A drone's rotor arm folds down by 90 degrees. You have the moving half of its hinge. Measure from the joint face, outward, and from the arm's axis.

The fixed half has a flat face 45.8 mm across with a 38.8 mm opening. Below it two cheeks, 10 mm apart, hold a 6 mm bolt in the face's plane, 34.5 mm under the axis. A 1 mm friction washer lies in that gap, and a spring-loaded sleeve needs 1 mm on the other side. The floor between the cheeks, 23 mm under the axis, is to stop the hanging arm.

The outer tube is 35 mm across, starts at 22 mm and has 4.1 mm holes at 52 mm, on both sides and on top. A latch hook 16.6 mm wide catches a 4 mm pin at 22 mm, 30 mm above the axis. A cable bush, 32 mm across and 10 mm long, sits just inside the face.

The rotor lifts 100 N at 325 mm. On the ground the arm's weight pulls the pin with 71 N. Outdoor use, in spray. Quantity: 8,000 a year.

Lift closes the joint, so what matters is where the faces touch. If they met at the bottom, 11.5 mm from the bolt, 32.5 N m would load it with 2.8 kN. The face is therefore set back 0.4 mm except above 18 mm. Contact is then at least 52.5 mm from the bolt, and the load falls to 620 N.

The relief comes free in a die casting, which 8,000 a year pay for. A380 is painted; socket, bush seat and lug flanks are milled.

The lug is 8 mm thick, leaving 1 mm on each side in the gap, and is reamed to 6 mm. A heel reaches 11.5 mm behind the bolt, just the distance from bolt to floor, so it lands there at 90 degrees.

The socket is 35.2 mm for bonding, with three rivet holes, and the passage ahead of it is 32 mm for the bush. Two ears, 17 mm apart, carry the catch pin on both sides of the hook.

CAD program (build123d, mm):

```python
"""Hinge tongue."""

import functools
import math
from typing import NamedTuple
from build123d import *

PITCH = {3: 0.5, 4: 0.7, 5: 0.8}
LEAD_IN = 0.5
BOND = 0.2  # play of a tube in its socket
DIE_DRAFT = 1.5
CORE_DRAFT = 2.5
DIE_FILLET = 1
STOCK, FLANK_STOCK = 0.3, 0.7  # left on the casting for the cutter; on drafted flanks, at the parting
OUTER_D = 35
HEAD, HINGE_TAPER = 23, 1  # the axis to the fixed half's floor, where the lug's milled flanks end; the draft of the outside and the ribs
FORK_L = 62
FORK_D = 44
FORK_RIVET = -53
TONGUE_SEAT, TONGUE_L, TONGUE_D, TONGUE_RIVET, TONGUE_WAY = 22, 62, 39, 52, 32
TONGUE_COLLAR, TONGUE_FLARE = 3, 9
FACE_RELIEF, RELIEF_TOP = 0.4, 18  # the tongue's face is set back below this height: the halves bear at the latch, far from the fold's bolt
PIN_Z = -34.5
PIN_D = 6
LUG_R = 9
LUG_T = 8
LUG_ROOT = 2
LUG_RAMPS = (-15, 24)
LATCH_Z = 30
CATCH_X = 22
SPRING_PIN_D = 4
EAR_R, EAR_GAP, EAR_W, EAR_RAMPS = 5.5, 17, 26, (-21, 30)
HEEL_DROP = 10
RIVET_D, RIVET_WAYS = 4, [(0, 1, 0), (0, -1, 0), (0, 0, 1)]
ON_FLOOR, HANGING = (Align.CENTER, Align.CENTER, Align.MIN), (Align.CENTER, Align.CENTER, Align.MAX)


class Bore(NamedTuple):
    """A hole from "at" along "along". kind: drill, ream, tap (blind, depth is the thread's) or tap through."""
    at: tuple
    along: tuple
    d: float
    depth: float
    kind: str = "drill"

    @property
    def drill_d(self):
        return self.d - PITCH[self.d] if self.kind.startswith("tap") else self.d

    @property
    def drill_depth(self):
        return self.depth + (3 * PITCH[self.d] if self.kind == "tap" else 0)


def drill(bores):
    """Cuts the holes into the part that is being built."""
    for b in bores:
        with Locations(Plane(origin=b.at, z_dir=b.along)):
            Cylinder(b.d / 2, b.depth, align=ON_FLOOR, mode=Mode.SUBTRACT)
            if b.kind == "tap":
                Cylinder(b.drill_d / 2, b.drill_depth, align=ON_FLOOR, mode=Mode.SUBTRACT)


def rod(d, start, end, mode=Mode.ADD):
    """A cylinder between two points of the part that is being built."""
    way = Vector(end) - Vector(start)
    with Locations(Plane(origin=start, z_dir=way)):
        Cylinder(d / 2, way.length, align=ON_FLOOR, mode=mode)


def lean(length, draft):
    """How far a drafted face leans over a length."""
    return length * math.tan(math.radians(draft))


def outline(points, radius=0, plane=Plane.XY):
    """A sketch of one polygon, with its corners rounded."""
    with BuildSketch(plane) as sketch:
        with BuildLine():
            Polyline(*points, close=True)
        make_face()
        if radius:
            fillet(sketch.vertices(), radius)
    return sketch.sketch


def rivet_bores(x, d, wall):
    return [Bore((x, y * d / 2, z * d / 2), (0, -y, -z), RIVET_D + 0.1, wall + 1.5) for _, y, z in RIVET_WAYS]


FACE_R = FORK_D / 2 + lean(-FORK_RIVET, HINGE_TAPER)
FIN_ROOT = 12


def fin(side, width, gap=0, floor=0):
    """A rib with this side view on a hinge half; with gap, two cheeks that stand on a floor at that height."""
    with BuildPart() as rib:
        extrude(side, width, both=True)
        with BuildSketch(Plane.YZ):
            Rectangle(width, 5 * HEAD)
        extrude(amount=FORK_L, both=True, taper=HINGE_TAPER, mode=Mode.INTERSECT)
        if gap:
            with BuildSketch(Plane.YZ):
                with Locations((0, floor + math.copysign(HEAD, floor))):
                    RectangleRounded(gap, 2 * HEAD, DIE_FILLET)
            extrude(amount=FORK_L, both=True, taper=-HINGE_TAPER, mode=Mode.SUBTRACT)
    return rib.part


def ears(x, foot, gap, floor):
    """The pair of ears on a hinge half's back that carries a pin at x, and runs out at foot."""
    top, end = LATCH_Z + EAR_R, x + math.copysign(EAR_R, x)
    with BuildSketch(Plane.XZ) as side:
        add(outline([(0, FIN_ROOT), (0, top + lean(abs(end), DIE_DRAFT)), (end, top), (foot, HEAD + 2), (foot, FIN_ROOT)]))
        fillet(side.vertices().sort_by_distance((end, top))[0], EAR_R - 1)
    return fin(side.sketch, EAR_W, gap, floor)


def cored_socket(d, mouth, seat):
    """(x, radius) of the core for a tube of diameter d, from its lead-in to the shoulder."""
    inward, r = math.copysign(1, seat - mouth), (d + BOND) / 2
    return [(mouth, 0), (mouth, r + LEAD_IN), (mouth + inward * (LEAD_IN + STOCK), r - STOCK), (seat - inward * STOCK, r - STOCK - lean(abs(seat - mouth), DIE_DRAFT))]


TONGUE_BORES = [Bore((0, LUG_T / 2, PIN_Z), (0, -1, 0), PIN_D, LUG_T, "ream"), Bore((CATCH_X, EAR_W / 2, LATCH_Z), (0, -1, 0), SPRING_PIN_D, EAR_W),
                *rivet_bores(TONGUE_RIVET, TONGUE_D + 1, 2.5)]


def face_relief():
    """The room between the joint's faces; it runs out in the root of the tongue's lug."""
    foot, ramp = -HEAD - FACE_RELIEF, 2 * FACE_RELIEF
    with BuildPart() as relief:
        extrude(outline([(FACE_RELIEF, foot), (FACE_RELIEF, RELIEF_TOP), (-FACE_RELIEF, RELIEF_TOP + ramp), (-FACE_RELIEF, foot - ramp)], plane=Plane.XZ), FACE_R + 2, both=True)
    return relief.part


@functools.cache
def tongue_casting():
    heel, low = -PIN_Z - HEAD, PIN_Z - HEEL_DROP  # the heel meets the floor between the fork's cheeks when the arm hangs
    radius = lambda x: TONGUE_D / 2 + lean(TONGUE_RIVET - x, HINGE_TAPER)
    with BuildSketch(Plane.XZ) as lug:
        with Locations((0, PIN_Z)):
            Circle(LUG_R)
        add(outline([(0, -FIN_ROOT), (0, PIN_Z), (-LUG_R, PIN_Z), (-heel, PIN_Z - 4), (-heel, low + lean(heel, DIE_DRAFT)), (0, low), (6, low + 1.5),
                     (LUG_RAMPS[1], -HEAD), (LUG_RAMPS[1] + 6, -FIN_ROOT)]))
        fillet(lug.vertices().sort_by_distance((0, PIN_Z + LUG_R))[0], LUG_ROOT)
    with BuildPart() as casting:
        revolve(outline([(0, 0), (0, FACE_R), (TONGUE_COLLAR, FACE_R - lean(TONGUE_COLLAR, CORE_DRAFT)), (TONGUE_FLARE, radius(TONGUE_FLARE)),
                         (TONGUE_L, radius(TONGUE_L)), (TONGUE_L, 0)]), Axis.X)
        add([fin(lug.sketch, LUG_T + 2 * FLANK_STOCK), ears(CATCH_X, EAR_RAMPS[1], EAR_GAP, FIN_ROOT + 2)])
        fillet(casting.edges(Select.NEW).filter_by(lambda e: e.center().X > 0.1), DIE_FILLET)
        core = cored_socket(OUTER_D, TONGUE_L, TONGUE_SEAT)
        seat, bore = core[-1][0], TONGUE_WAY / 2 - STOCK
        revolve(outline([*core, (seat, bore - lean(seat, DIE_DRAFT)), (LEAD_IN + STOCK, bore), (0, TONGUE_WAY / 2 + LEAD_IN), (0, 0)]), Axis.X, mode=Mode.SUBTRACT)
        add(face_relief(), mode=Mode.SUBTRACT)
    return casting.part


with BuildPart() as tongue:
    add(tongue_casting())
    rod(TONGUE_WAY, (0, 0, 0), (TONGUE_L, 0, 0), Mode.SUBTRACT)
    rod(OUTER_D + BOND, (TONGUE_SEAT, 0, 0), (TONGUE_L, 0, 0), Mode.SUBTRACT)
    with Locations((0, 0, -HEAD)), GridLocations(1, 2 * LUG_T, 1, 2):  # the lug is milled on both sides
        Box(TONGUE_L, LUG_T, HEAD, align=HANGING, mode=Mode.SUBTRACT)
    drill(TONGUE_BORES)

result = tongue.part
```
